Each wheel of a six-wheeled rover moves up and down on links while a shaft drives it from the axle. Six shafts are needed.

- Joint centres are 80 mm apart.
- At each end the shaft works in a steel cup: 8.2 mm bore, 12 mm outside. The outer cup's rim stands 2.5 mm from the joint centre, toward the shaft.
- A 2 mm cross pin spans the cup. It passes through a bronze barrel, 3.95 mm in diameter and 7 mm long, which lies square to it in the shaft and lets it tilt.
- The outer joint bends up to 30° when steering and suspension add up; the inner one up to 14°.
- Torque reaches 1.6 N m, in both directions, with knocks.
- Open to sand; no lubrication in service.

At 30° the cup's rim swings to within about 2.3 mm of the shaft's axis. That decides the shape: behind each ball the shaft narrows to a 4 mm neck, then widens by a cone to 8 mm for the rest of its length.

The neck is the price of the angle. At 1.6 N m it sees 16 x 1600 / (π x 4³) = 127 MPa in shear, and the slit ends bend as well, so I use 42CrMo4, zinc plated against rust.

Each end is an 8 mm ball, which centres itself in the 8.2 mm cup at any angle. A 4 mm cross hole takes the barrel. A slit 2.2 mm wide gives the pin room to swing, and runs 3 mm past the ball's centre so that the pin can tilt the full 30°.

Both ends are alike, so the shaft fits either way round. It is turned, cross-drilled, then slit on the mill.

CAD program (build123d, mm):

```python
"""Half shaft."""

import math
from functools import cache
from build123d import *

ARM_L = 80
BALL_D, NECK_D, NECK_R, NECK_END, NECK_CONE, BALL_TIP = 8, 4, 2.5, 6, 10, 3.5
BARREL_HOLE = 4
SLIT_W = 2.2
SLIT_ROOT = 3
CUT = Mode.SUBTRACT
EX, EY, EZ = Vector(1, 0, 0), Vector(0, 1, 0), Vector(0, 0, 1)


def across(axis, level):
    """The plane square to an axis; it keeps the other two coordinates in the order x, y, z."""
    return {"x": Plane((level, 0, 0), EY, EX), "y": Plane((0, level, 0), EX, -EY), "z": Plane((0, 0, level), EX, EZ)}[axis]


def both(size):
    return -size, size


def block(xs, ys, zs, mode=Mode.ADD):
    with Locations(tuple((a + b) / 2 for a, b in (xs, ys, zs))):
        Box(*(abs(b - a) for a, b in (xs, ys, zs)), mode=mode)


def rods(axis, d, span, spots=((0, 0),), mode=Mode.ADD):
    with Locations(across(axis, sum(span) / 2)), Locations(*spots):
        Cylinder(d / 2, abs(span[1] - span[0]), mode=mode)


def holes(axis, d, span, spots=((0, 0),)):
    rods(axis, d, span, spots, CUT)


def outline(points, plane=Plane.XZ):
    """A face through points; a third number is the radius of the arc that leads to that point."""
    with BuildSketch(plane) as sketch:
        with BuildLine():
            for a, b in zip(points, [*points[1:], points[0]]):
                if math.dist(a[:2], b[:2]) > 1e-6:
                    RadiusArc(a[:2], b[:2], b[2]) if len(b) > 2 else Line(a[:2], b[:2])
        make_face()
    return sketch.sketch


def turned(contour):
    """The half section of a solid piece from its outer contour of (radius, z)."""
    return outline([(0, contour[0][1]), *contour, (0, contour[-1][1])])


COVE_Z = math.sqrt((BALL_D / 2 + NECK_R) ** 2 - (NECK_D / 2 + NECK_R) ** 2)
BALL_END = [(math.sqrt(BALL_D ** 2 / 4 - BALL_TIP ** 2), -BALL_TIP), (BALL_D / 2, 0, -BALL_D / 2),
            (*(v * BALL_D / (BALL_D + 2 * NECK_R) for v in (NECK_D / 2 + NECK_R, COVE_Z)), -BALL_D / 2),
            (NECK_D / 2, COVE_Z, NECK_R), (NECK_D / 2, NECK_END), (BALL_D / 2, NECK_CONE)]


@cache
def make_half_shaft():
    """A ball at each end, bored for the barrel and slit for the cross pin; z = 0 is the inner ball's centre."""
    with BuildPart() as shaft:
        revolve(turned([*BALL_END, (BALL_D / 2, ARM_L / 2)]), Axis.Z)
        holes("y", BARREL_HOLE, both(BALL_D))
        block(both(BALL_D), both(SLIT_W / 2), (-BALL_D, SLIT_ROOT), CUT)
        mirror(about=across("z", ARM_L / 2))
    return shaft.part


result = make_half_shaft()
```
